This door closes the battery bay under a small flying toy and carries the cell. Users open it with a fingernail, many times, sometimes wet. Datum: the hinge pin's axis; forward and up are positive, in mm.

- Pin: 1.5 across, held in two lugs whose inner faces are 16.8 apart.
- Bay rim: 1.7 up, 24 wide, running forward to a lip.
- Lip: 12 wide and 1.2 thick. Its rear top edge is 47 forward and 5.7 up, and its top falls away forward at 20°. A wall stands 2.5 behind it.
- Cell: 20 wide, 7.5 thick, from 6.2 to 43.2 forward. Bars above it lie 6.7 up. Two stops locate its rear end.
- Ground clearance: nothing lower than 5 below the pin.

Load: an 11 g cell at ten times its weight, 1.1 N. We need 100,000 a year.

It opens often and must flex without cracking, which suits polypropylene, moulded in one piece with its latch. The door is a tray 24 x 45 mm and 4 deep, with 0.75 mm walls. Its floor leaves the cell 0.75 mm of play under the bars.

The latch is an 11 mm tongue of the front wall, freed by a slot at each side that just reaches into the floor. Two barbs hook 0.9 mm over the lip. Their undersides follow its 20 degree slope, so the cell's weight draws them further on instead of pushing them off. A ledge between them, 1.5 mm deep, takes the fingernail, and the wall behind the lip stops the tongue from being bent too far.

At the rear, two knuckles 2.6 mm wide turn on the pin with 0.2 mm of play in their bores and 0.2 mm beside each lug. A small ramped gusset braces each of them from the floor, behind the cell.

The part in CadQuery (millimetres):

```python
"""Battery hatch, closed. Forward is -y and up is +z; the hinge pin's axis runs along x at y = 26.5, z = 25.3."""

from math import radians, tan
import cadquery as cq

WALL = 0.7
BELLY_Z = 27
BELLY_LOW = [(11.8, -33), (11.9, -18), (12, 0), (12.2, 12), (12.8, 25)]  # half width, y
BAY_FRONT = -20.5
HATCH_Z, HATCH_REAR, HATCH_LEAN, HATCH_BEVEL, HATCH_RAKE = 23, 24.4, 0.6, 1.7, 2
HATCH_WALL = 0.75
LATCH_W, LATCH_SLOT, LATCH_ROOT = 11, 1.6, 2.8
CATCH_Z = 31
LATCH_BARB = 0.9
LATCH_HOOK = 20
LATCH_PLAY = 0.2
LATCH_RAMP = 2
BARB_W = 2.3  # it leaves room beside the ledge for the mould's halves to lean
LEDGE_W, LEDGE_L, LEDGE_T, LEDGE_Z = 5.2, 1.5, 0.8, 25.5  # for a finger nail
HINGE_Y, HINGE_Z, HINGE_R, PIN_D, PIN_L, LUG_T = 26.5, 25.3, 1.6, 1.5, 20, 1.6
KNUCKLE_W = 2.6
KNUCKLE_X = PIN_L / 2 - LUG_T - 0.2 - KNUCKLE_W / 2
CELL_Y = 1.8
CELL_Z = HATCH_Z + HATCH_WALL
BAY_L = 38
REAR_STOP = CELL_Y + BAY_L / 2


def hatch_body(wall):
    """The hatch's tray; with wall, its hollow."""
    half, height = BELLY_LOW[2][0], BELLY_Z - HATCH_Z
    sections = []
    for z, lean, bevel, rake in (
        (HATCH_Z + wall, HATCH_LEAN, HATCH_BEVEL * (1 - wall / height), HATCH_RAKE * (1 - wall / height)),
        (BELLY_Z, 0, 0, 0),
    ):
        front, rear = BAY_FRONT + 0.1 + rake + wall * 1.1, HATCH_REAR - lean - wall
        section = cq.Sketch().rect(2 * (half - bevel - wall * 1.1), rear - front).vertices().fillet(1.4 - wall)
        sections.append(section.moved(cq.Location(cq.Vector(0, (front + rear) / 2, z))))
    tray = cq.Workplane("XY").placeSketch(*sections).loft(ruled=True)
    return tray.faces("<Z").edges().fillet(1.1 - wall)


def side_profile(points, start, width):
    """A profile of (y, z) points, extruded along +x from x = start."""
    return cq.Workplane("YZ", origin=(start, 0, 0)).polyline(points).close().extrude(width)


face, catch = BAY_FRONT + 0.1, CATCH_Z + LATCH_PLAY
tip, top, back = BAY_FRONT - 0.05 - LATCH_BARB, catch + LATCH_RAMP, face + HATCH_WALL * 1.1
hatch = hatch_body(0).cut(hatch_body(HATCH_WALL))

# latch: a tongue of the front wall between two slots, with a nail ledge in the middle and a hooked barb at each side
for side in (-1, 1):
    slot = cq.Workplane("XY", origin=(side * (LATCH_W + LATCH_SLOT) / 2, face, HATCH_Z)).box(LATCH_SLOT, 2 * LATCH_ROOT, 10)
    hatch = hatch.cut(slot)

foot = (face + HATCH_RAKE - 0.4, LEDGE_Z - LEDGE_T - 0.3)
ledge = [
    (face, BELLY_Z),
    (face, LEDGE_Z),
    (face - LEDGE_L, LEDGE_Z),
    (face - LEDGE_L, LEDGE_Z - LEDGE_T),
    foot,
    (back, BELLY_Z),
    (back - 0.07, top),
    (face + 0.1, top),
]
hatch = hatch.union(side_profile(ledge, -LEDGE_W / 2, LEDGE_W))

tongue = [(face, BELLY_Z), (back, BELLY_Z), (back - 0.07, top), (face + 0.1, top)]
hatch = hatch.union(side_profile(tongue, -LATCH_W / 2, LATCH_W))


def hook(y):
    """The point at y on the barb's hooked underside."""
    return (y, catch - (tip + LATCH_BARB - y) * tan(radians(LATCH_HOOK)))


barb = tongue + [(tip, catch + 0.2), hook(tip), hook(face - 0.05)]
for start in (-LATCH_W / 2, LATCH_W / 2 - BARB_W):
    hatch = hatch.union(side_profile(barb, start, BARB_W))

# knuckles
arm = HINGE_Y - HATCH_REAR + HATCH_LEAN
for side in (-1, 1):
    knuckle = (
        cq.Workplane("YZ", origin=(side * KNUCKLE_X - KNUCKLE_W / 2, HINGE_Y, HINGE_Z))
        .circle(HINGE_R - 0.05)
        .extrude(KNUCKLE_W)
        .moveTo(-arm / 2, 0)
        .rect(arm, 2.2)
        .extrude(KNUCKLE_W)
        .moveTo(0, 0)
        .circle(PIN_D / 2 + 0.1)
        .cutThruAll()
    )
    hatch = hatch.union(knuckle)

# two ramped gussets brace the knuckles, behind the cell's stops
start, wall_y = REAR_STOP + 0.2, HATCH_REAR - HATCH_LEAN - WALL / 4
gusset = [
    (start - 0.2, CELL_Z - 0.2),
    (wall_y - 0.4, CELL_Z - 0.2),
    (wall_y + 0.2, CELL_Z + wall_y + 0.2 - start),
]
for side in (-1, 1):
    hatch = hatch.union(side_profile(gusset, side * KNUCKLE_X - 0.55, 2 * 0.55))

result = hatch
```
